- Guides a 4 kg battery pack as it is pushed sideways into a cart, and holds it down on rough ground.
- The pack is bought. A T-slot runs along its underside: 24.5 mm wide at the mouth, 34.5 mm inside, with lips 2 mm thick and the roof 5 mm above the pack's underside. Over the last 10 mm at its leading end, the slot grows by 2.5 mm at each side and at the roof, and the lips thin away.
- The pack must ride 3 mm above the floor plate.
- Datum: x along the slide, zero at the cart's centreline. The pack comes from -x; the floor plate begins at x = -190.
- A contact block stands from x = 138 on.
- M4 threads in the floor plate at x = -130, 0 and 110.
- The pack's 8 mm lock bolt drops at x = -181, reaching 3.5 mm below the slot's roof.
- Used by hand, often unseen, in dust and rain. 500 a year.

The slot asks for a constant T section, so I extrude it in 6063-T6, saw it to 320 mm and anodise it against wear.

The foot is 24 mm wide and the head 34 mm, which leaves 0.25 mm a side. At 8 mm high, the rail carries the slot's roof and keeps the pack 3 mm off the floor. The head is 2.5 mm thick, so the pack's lips have 0.5 mm of play below it: free to slide, but unable to jump off.

People push the pack in without seeing the rail. At the entry end the head therefore narrows by 4 mm a side over 12 mm, and its top slopes down 1.8 mm at 30°. The foot stays 24 mm wide: there the pack's flared slot leads the lips in, from about 2 mm off to either side.

The M4 holes are countersunk, because the pack slides over them. A 10 mm hole takes the 8 mm bolt, with room for the pack's end position to vary. The rail ends at x = 130, clear of the contacts.

The model, in CadQuery:

```python
"""Battery rail."""

import math
import cadquery as cq

CLEAR = {3: 3.4, 4: 4.5, 6: 6.6}
HOOD_LEFT = -157
LOCK_AT = (-24, 26)
BOLT_HOLE = 10
GUIDE_FROM, GUIDE_TO, GUIDE_FOOT, GUIDE_HEAD, GUIDE_H, GUIDE_LIP = -190, 130, 24, 34, 8, 2.5
GUIDE_SCREW_X = (-130, 0, 110)
COUNTERSINK = 9.4
NOSE_L, NOSE_TAPER, NOSE_DROP, NOSE_ANGLE = 12, 4, 1.8, 30  # the rail's lead-in, in plan and on top


def slope(angle):
    return math.tan(math.radians(angle))


def rail_stock():
    """The battery rail's T, from the floor plate's top face."""
    right = [
        (GUIDE_FOOT / 2, 0),
        (GUIDE_FOOT / 2, GUIDE_H - GUIDE_LIP),
        (GUIDE_HEAD / 2, GUIDE_H - GUIDE_LIP),
        (GUIDE_HEAD / 2, GUIDE_H),
    ]
    return (
        cq.Workplane("YZ", origin=(GUIDE_FROM, 0, 0))
        .polyline(right + [(-x, y) for x, y in right[::-1]])
        .close()
        .extrude(GUIDE_TO - GUIDE_FROM)
        .edges("|X and (<Y or >Y)")
        .fillet(0.5)
    )


LOCK_X = HOOD_LEFT + LOCK_AT[0]

half = GUIDE_HEAD / 2
rail = rail_stock()
for s in (-1, 1):
    rail = rail.cut(
        cq.Workplane("XY")
        .polyline([(GUIDE_FROM, s * half), (GUIDE_FROM, s * (half - NOSE_TAPER)), (GUIDE_FROM + NOSE_L, s * half)])
        .close()
        .extrude(GUIDE_H)
    )
rail = rail.cut(
    cq.Workplane("XZ")
    .polyline([
        (GUIDE_FROM, GUIDE_H),
        (GUIDE_FROM, GUIDE_H - NOSE_DROP),
        (GUIDE_FROM + NOSE_DROP / slope(NOSE_ANGLE), GUIDE_H),
    ])
    .close()
    .extrude(half, both=True)
)
rail = (
    rail.copyWorkplane(cq.Workplane("XY", origin=(0, 0, GUIDE_H)))
    .pushPoints([(x, 0) for x in GUIDE_SCREW_X])
    .cskHole(CLEAR[4], COUNTERSINK, 90)
    .copyWorkplane(cq.Workplane("XY", origin=(0, 0, GUIDE_H)))
    .pushPoints([(LOCK_X, 0)])
    .hole(BOLT_HOLE)
)

result = rail
```
